An auger's chain runs in an oil-filled steel case on the side of a dredging hood. We need the rear half of the band that forms the case's edge, between a side wall and a cover rim 52 mm apart.

Coordinates are from the lower sprocket's axis, first number rearward, second up, in the hood's own frame. The outside follows (-16, -117), (20, -122), (96, -58), (208, 250), (120, 289), with outer corners of radius 11; the front half meets it at both ends. When the case is filled or drained the hood leans 22°, its rear edge down, so that (20, -122) is the lowest corner. The chain reaches 72 mm from the axis and must dip in the oil.

The band needs a filler that also shows the level, and a drain, both for M14 x 1.5 plugs. Outside is gritty water at 0.1 MPa. 40 a year.

The outline is given, so what remains is thickness, bends and the two plugs. Pressure asks for little: across the 52 mm between wall and rim, 5 mm steel sees 0.1 × 52² / (2 × 5²) = 5.4 MPa. The thickness is set by the plugs, as 5 mm gives an M14 x 1.5 thread just over three turns without a welded boss.

One strip of S355 is laser cut and bent three times to an inside radius of 6, which makes the outer 11. Its ends lie in the middle of straight sides, so the seams to the front half stay away from the bends.

The drain sits a quarter of the way up from the lowest corner, at (39, -106), and leaves little oil behind. The filler is at (124, 19). With the hood leaning, that is about 29 mm below the sprocket's axis, so the chain dips some 43 mm. Both holes are in the middle of the width. The band is welded in and painted with the hood.

The part in build123d (millimetres):

```python
"""Case back."""

import math
from typing import NamedTuple
from build123d import *

COARSE = {3: 0.5, 4: 0.7, 5: 0.8, 6: 1, 8: 1.25, 10: 1.5, 12: 1.75, 16: 2, 20: 2.5}  # ISO 261
FINE = 1.5


class Drilled(NamedTuple):
    """A hole from `at` along `way`, `depth` deep at full size; tapped to M`tap` over `thread`."""
    at: tuple
    way: tuple
    d: float
    depth: float
    tap: float = 0
    pitch: float = 0
    thread: float = 0


def tapped(at, way, d, thread, pitch=None, through=False):
    pitch = pitch or COARSE[d]
    return Drilled(at, way, round(d - pitch + 0.024, 1), thread + (4 if through else 3) * pitch, d, pitch, thread + 2 * pitch * through)


def polar(radius, angle, centre=(0, 0)):
    return centre[0] + radius * math.cos(math.radians(angle)), centre[1] + radius * math.sin(math.radians(angle))


def heading(a, b):
    return math.degrees(math.atan2(b[1] - a[1], b[0] - a[0]))


def between(a, b, part):
    return tuple(p + (q - p) * part for p, q in zip(a, b))


def meet(a, b, c, d):
    """Where the line a-b crosses the line c-d."""
    cross = (b[0] - a[0]) * (d[1] - c[1]) - (b[1] - a[1]) * (d[0] - c[0])
    return between(a, b, ((c[0] - a[0]) * (d[1] - c[1]) - (c[1] - a[1]) * (d[0] - c[0])) / cross)


def inset(points, by, closed=False):
    """The same line of corners, moved to its left."""
    pairs = list(zip(points, points[1:] + points[:closed]))
    lines = [[polar(by, heading(a, b) + 90, p) for p in (a, b)] for a, b in pairs]
    corners = [meet(*p, *q) for p, q in zip(lines, lines[1:])]
    return [meet(*lines[-1], *lines[0]), *corners] if closed else [lines[0][0], *corners, lines[-1][1]]


CASE_PLAN = [(-52, -112), (20, -122), (96, -58), (208, 250), (32, 328), (-97, 0)]
CASE_T = 5
CASE_R = 6
CASE_DEPTH = 52
CASE_SEAMS = between(CASE_PLAN[0], CASE_PLAN[1], 0.5), between(CASE_PLAN[3], CASE_PLAN[4], 0.5)
CASE_BACK_LINE = [CASE_SEAMS[0], *CASE_PLAN[1:4], CASE_SEAMS[1]]
CASE_BACK_HOLES = [tapped((*between(a, b, 0.25), CASE_DEPTH / 2), (*polar(1, heading(a, b) + 90), 0), 14, CASE_T, FINE, True)
                   for a, b in (CASE_PLAN[1:3], CASE_PLAN[2:4])]  # drain, and filler at the oil's level


def outline(corners):
    """A face through corners (x, y) or (x, y, radius)."""
    edges, ends = [], []
    for before, corner, after in zip(corners[-1:] + corners, corners, corners[1:] + corners[:1]):
        turn = (heading(corner, after) - heading(before, corner) + 180) % 360 - 180
        radius = corner[2] if len(corner) > 2 else 0
        back = radius * math.tan(math.radians(abs(turn) / 2))
        a, b = polar(back, heading(corner, before), corner), polar(back, heading(corner, after), corner)
        if radius:
            edges.append(Edge.make_tangent_arc(a, polar(1, heading(before, corner)), b))
        ends.append((a, b))
    edges += [Edge.make_line(p[1], q[0]) for p, q in zip(ends, ends[1:] + ends[:1]) if math.dist(p[1], q[0]) > 1e-6]
    face = Face(Wire(edges))
    return face if face.normal_at().Z > 0 else -face


def rounded(corners, radius):
    return [(*p, radius) for p in corners]


def bent_strip(line, thick, radius):
    """The section of a strip whose outside follows line, bent to the left."""
    inner = inset(line, thick)
    return outline([line[0], *rounded(line[1:-1], radius + thick), line[-1], inner[-1], *rounded(inner[-2:0:-1], radius), inner[0]])


def drills(holes):
    """What drill and tap take out, hole by hole."""
    cutters = []
    for h in holes:
        tip = h.depth + 0.6 * (h.d / 2 - 0.1) * (h.d <= 25)  # larger drills end flat
        mouth = [(h.tap / 2, -1), (h.tap / 2, h.thread), (h.d / 2, h.thread)] if h.tap else [(h.d / 2, -1)]
        section = Plane.XZ * outline([(0, -1), *mouth, (h.d / 2, h.depth), (0.1, tip), (0, tip)])
        cutters.append(Plane(h.at, z_dir=h.way) * Solid.revolve(section, 360, Axis.Z))
    return cutters


line = CASE_BACK_LINE
holes = CASE_BACK_HOLES

with BuildPart() as part:
    extrude(bent_strip(line, CASE_T, CASE_R), CASE_DEPTH)
    if holes:
        add(drills(holes), mode=Mode.SUBTRACT)

result = part.part
```
